A chain returns over a toothed wheel at the end of its track. Two of these pieces, one on each side of the track, hold the wheel's axle.

- Datum: the axle in its middle position. The axle is a 16 mm bolt.
- The track is a steel tube 60 mm wide and 100 mm high. It begins 71.5 mm from the axle, and its top is 32.6 mm above it. Its edges are rounded to 5 mm.
- The axle must move along the track far enough to take up one chain pitch, 25.4 mm.
- Pallets pass above, so nothing may stand higher than the track.
- Worst load: 2.5 kN on each piece, towards the track.
- 80 a year, for a dusty hall.

A flat plate does the job: 5 mm S235, laser-cut with its slot and welded to the tube's side.

The slot is 17 mm wide and lets the axle move 20 mm. The chain passes round the wheel, so that takes up 40 mm of chain, more than one pitch; a stretched chain can then lose a link. The clamped bolt holds the setting.

The plate reaches from 28 mm above the axle to 62 mm below it. Both edges stay about 5 mm inside the tube's side, where its rounded corners begin, which leaves a ledge for the weld. It laps over the tube by 78.5 mm.

At the slot, 73 x 5 mm of steel remains: 2,500 / 365 = 7 MPa. The axle pushes 21 mm above the centroid of that section (271,000 mm4), which adds 2,500 x 21 x 49 / 271,000 = 9 MPa at the top edge. That makes 16 MPa, against the steel's 235. Corners are rounded to 12 mm.

CAD program (FreeCAD, mm):

```python
"""Idler cheek."""

import FreeCAD as App
import Part
from FreeCAD import Vector


def both(half, middle=0):
    return (middle - half, middle + half)


AXLE = 16
CHEEK_LAP = 150
CHEEK_LOW = -62
IDLER_CHEEK_T = 5
CROSS_TAKE_UP = 20


def slab(size, z0, z1, radius, centre=(0, 0)):
    corner = Vector(centre[0] - size[0] / 2, centre[1] - size[1] / 2, z0)
    box = Part.makeBox(size[0], size[1], z1 - z0, corner)
    upright = [e for e in box.Edges if e.BoundBox.ZLength > (z1 - z0) / 2]
    return box.makeFillet(radius, upright)


def oblong(d, run, z0, z1):
    r, x = d / 2, run / 2
    outline = Part.Wire([
        Part.LineSegment(Vector(-x, -r, z0), Vector(x, -r, z0)).toShape(),
        Part.Arc(Vector(x, -r, z0), Vector(x + r, 0, z0), Vector(x, r, z0)).toShape(),
        Part.LineSegment(Vector(x, r, z0), Vector(-x, r, z0)).toShape(),
        Part.Arc(Vector(-x, r, z0), Vector(-x - r, 0, z0), Vector(-x, -r, z0)).toShape(),
    ])
    return Part.Face(outline).extrude(Vector(0, 0, z1 - z0))


def cheek(start, end, high, t):
    """A plate that laps over a track's end; its origin is on the sprocket's axis."""
    return slab((end - start, high - CHEEK_LOW), *both(t / 2), 12, ((start + end) / 2, (high + CHEEK_LOW) / 2))


plate = cheek(-40, CHEEK_LAP, 28, IDLER_CHEEK_T)
plate = plate.cut(oblong(AXLE + 1, CROSS_TAKE_UP, *both(IDLER_CHEEK_T)))  # the axle slides here to tension the chain

result = plate
Part.show(result)
```
